A cover is needed for the electrics bay of a model boat, one a year. It goes on for each run and comes off afterwards.

Measure from the transom's forward face and the centre line. The cover lies in a rebate from 3 to 123.5 mm forward, where the next floor panel begins. The rebate is 2.4 mm deep and 64 mm wide at the front, and draws in on curves, over its aft two thirds, to 50 mm. Three posts take M2.5 countersunk screws: at 21 mm, 19 mm either side, and at 114 mm, 11.5 mm to port.

A bundle of leads rises out of the bay on the centre line, between 7 and 13 mm from the transom and up to 4.8 mm either side. Two fixed benches cross the boat 30 mm above, at 32 to 50 mm and at 110 to 128 mm, so the cover must slide in beneath them. A switch on the transom overhangs the cover's aft edge to starboard, 6.4 mm above the floor of the rebate. The cover keeps off spray, carries up to 50 g and should look like riveted deck plate.

The benches stay in place, so the cover is one flat plate that slides in under them and drops on its ledge. It is 119.5 mm long and 63 mm wide, narrowing to 49 mm at the transom, which leaves about 0.5 mm round it in the rebate.

The leads stay connected when it is lifted, so they need an open notch and not a hole. The notch is 10 mm wide and reaches 14 mm from the transom, just past the bundle. Spray can enter there; that is the price of lifting the cover without unplugging anything.

It is printed flat in PETG, 2.4 mm thick, and painted. That is thick enough to sink the M2.5 heads, and one cover does not justify tooling. The rivet heads, 0.4 mm high, print on the upper face in the same job. The three screw holes are 2.8 mm, which gives the screws a little room to find their posts. The forward screw lies 4 mm in under the edge of a bench. A straight driver 3 mm thick must lean 11° aft to reach it and may slip, so it wants a cranked driver no more than 24 mm high.

CAD program (FreeCAD, mm):

```python
"""Aft panel. Covers the electrics for a run; x runs forward and y to port, with the transom's forward face at x = 41 and the cover's underside at z = 0. It slides in under the benches, drops on the ledge and takes three screws."""

import math

import FreeCAD as App
import Part
from FreeCAD import Vector

LEDGE_X = 44
RAKE_X = 165
PANEL_T = 2.4
PANEL_Y = 31.5
PANEL_GAP, FLOOR_HOLE, FLOOR_SINK = 0.5, 2.8, 5.4
AFT_PANEL_TIP, NOTCH_X, NOTCH_W = 24.5, 55, 10  # the aft panel draws in toward the transom, where the leads pass through a notch
AFT_RIVETS = [(50, 20), (76, 24), (96, 26), (115, 27.5), (135, 28), (155, 28)]
AFT_SCREWS = [(62, -19), (62, 19), (155, 11.5)]
SIDES = (-1, 1)  # starboard, port
AFT_FLOOR = App.Placement(Vector(RAKE_X, 0, 0), App.Rotation(Vector(0, 0, 1), 180))  # its x runs aft, so the outline's front is the cover's transom end


def floor_outline(plane, aft, front, half, tip):
    """Straight sides from aft to x = front / 3, which draw in on arcs to a square front."""
    start = front / 3
    length, inset = front - start, half - tip
    radius = (length**2 + inset**2) / (2 * inset)
    angle = math.atan2(inset, length)  # half the arc's sweep
    mid_x = start + radius * math.sin(angle)
    mid_y = half - radius * (1 - math.cos(angle))
    wire = Part.Wire([
        Part.LineSegment(Vector(aft, -half, 0), Vector(start, -half, 0)).toShape(),
        Part.Arc(Vector(start, -half, 0), Vector(mid_x, -mid_y, 0), Vector(front, -tip, 0)).toShape(),
        Part.LineSegment(Vector(front, -tip, 0), Vector(front, tip, 0)).toShape(),
        Part.Arc(Vector(front, tip, 0), Vector(mid_x, mid_y, 0), Vector(start, half, 0)).toShape(),
        Part.LineSegment(Vector(start, half, 0), Vector(aft, half, 0)).toShape(),
        Part.LineSegment(Vector(aft, half, 0), Vector(aft, -half, 0)).toShape(),
    ])
    return Part.Face(wire).transformed(plane.toMatrix())


def rivet_head(at):
    return Part.makeCone(1, 0.7, 0.4, at)


outline = floor_outline(AFT_FLOOR, 2 * PANEL_GAP, RAKE_X - LEDGE_X - PANEL_GAP, PANEL_Y, AFT_PANEL_TIP)
part = outline.extrude(Vector(0, 0, PANEL_T))

notch = Part.makeBox(NOTCH_X, NOTCH_W, PANEL_T, Vector(0, -NOTCH_W / 2, 0))
notch = notch.makeFillet(1, [e for e in notch.Edges if e.BoundBox.ZLength > PANEL_T / 2])
part = part.cut(notch)

rivets = [rivet_head(Vector(x, side * y, PANEL_T)) for x, y in AFT_RIVETS for side in SIDES]
part = part.multiFuse(rivets).removeSplitter()

sink_depth = (FLOOR_SINK - FLOOR_HOLE) / 2  # 90 degree countersink
for x, y in AFT_SCREWS:
    part = part.cut(Part.makeCylinder(FLOOR_HOLE / 2, PANEL_T + 2, Vector(x, y, -1)))
    part = part.cut(Part.makeCone(FLOOR_HOLE / 2, FLOOR_SINK / 2, sink_depth, Vector(x, y, PANEL_T - sink_depth)))

result = part
Part.show(result)
```
